Both main legs of a drone swing on this cross-shaft. It is bonded into the keel, and the legs turn on it through 95° when they retract. All positions are from the aircraft's centreline, the same on both sides:

- keel wall, 2 mm thick, outer face at 114 mm, hole 14.03 mm;
- a bonded block from there to 126 mm, bore 14.03 mm;
- a loose spacer to 135.9 mm;
- the leg with its bronze bush, bore 14.05 mm, from 136 to 156 mm.

The wheels stand at 186 mm. In a hard landing each side pushes up with 450 N. A leg must come off for service without disturbing the bonds, and must not wander sideways by more than a few tenths. The shaft goes in from one side. Ten a year; weight counts.

The wheels' 450 N acts 72 mm outside the keel wall, which bends the shaft with 32 N m. One shaft right across lets the two sides balance each other; two stubs would load the thin walls instead.

At 14 mm the section modulus is 269 mm³, so the stress is 120 MPa. 7075-T6 carries that with a wide margin, at about a third of steel's weight.

- It is turned to one diameter throughout, so it slides in from either side. The retaining compound has 0.03 mm in the keel and blocks.
- Length is 320 mm, 4 mm past each leg.
- A groove 12 mm across and 1.5 mm wide starts 156.2 mm out on each side. A spring clip there keeps the leg on with 0.3 to 0.5 mm play, and comes off by hand tool. No bending reaches the groove.
- The ends are chamfered 0.6 mm to enter the bushes.

The part in CadQuery (millimetres):

```python
"""Trunnion."""

import cadquery as cq

TRUNNION_D = 14
LEG_X = 136
LEG_T = 20


def turned(*corners):
    """A piece turned about z from its half outline of (radius, z)."""
    return cq.Workplane("XZ").polyline(corners).close().revolve(360, (0, 0), (0, 1))


LEG_OUT = LEG_X + LEG_T
CLIP_X = LEG_OUT + 0.2
TRUNNION_END = LEG_OUT + 4
TRUNNION_CLIP, CLIP_GROOVE = (12, 23, 1.3), 1.5  # DIN 6799

groove, outer = TRUNNION_CLIP[0] / 2, CLIP_X + CLIP_GROOVE
half = [
    (TRUNNION_D / 2, CLIP_X),
    (groove, CLIP_X),
    (groove, outer),
    (TRUNNION_D / 2, outer),
    (TRUNNION_D / 2, TRUNNION_END - 0.6),
    (TRUNNION_D / 2 - 0.6, TRUNNION_END),
    (0, TRUNNION_END),
]

result = turned(*half, *[(r, -z) for r, z in half[::-1]])
```
